A push-in shaft seal on an underwater thruster is pressed inward by the sea, and something must hold it up from behind. The seal cartridge is brass and sits in an anodised bore of 15.5 mm before coating, 15.46 mm after. Its inner face has a rubber lip seal, 8 mm across, flush in the middle.

Behind your piece the bore steps down to 13 mm, with a 0.2 mm chamfer, for a ball bearing whose face lies 0.8 mm below the step. A 3.985 mm shaft runs through at up to 3,000 rpm and must not be touched. The step's depth will be cut to suit your thickness, up to 2 mm.

Load: 30 bar over the whole bore, 566 N. 800 a year.

This is a plain washer, turned from the same kind of brass as the cartridge it backs, so one bar can serve both.

The outside is 15.4 mm, so the bore centres it with 0.03 mm all round. That good centring allows a close hole: 4.2 mm leaves 0.11 mm round the shaft, too little for the lip seal's rubber to be pushed through, yet the shaft runs free.

The washer rests on the narrow step outside the bearing. From 13.4 to 15.4 mm that is about 45 mm², so 566 N gives 12.6 MPa. I make it 1.2 mm thick. The bearing behind stays unloaded as long as the middle bends less than 0.8 mm. Both faces are alike, so it can't be fitted the wrong way round.

The model, in CadQuery:

```python
"""Backing washer."""

import cadquery as cq

CARTRIDGE_BORE = 15.5
HARD_COAT = 0.04
BACKING_T = 1.2  # a washer backs the cartridge and its inner seal against 30 bar
SPOOL_BORE = 4.2
SPOOL_D = CARTRIDGE_BORE - HARD_COAT - 0.06

# the cartridge's bore centres it, close round the shaft
result = cq.Workplane("XY").circle(SPOOL_D / 2).circle(SPOOL_BORE / 2).extrude(BACKING_T)
```
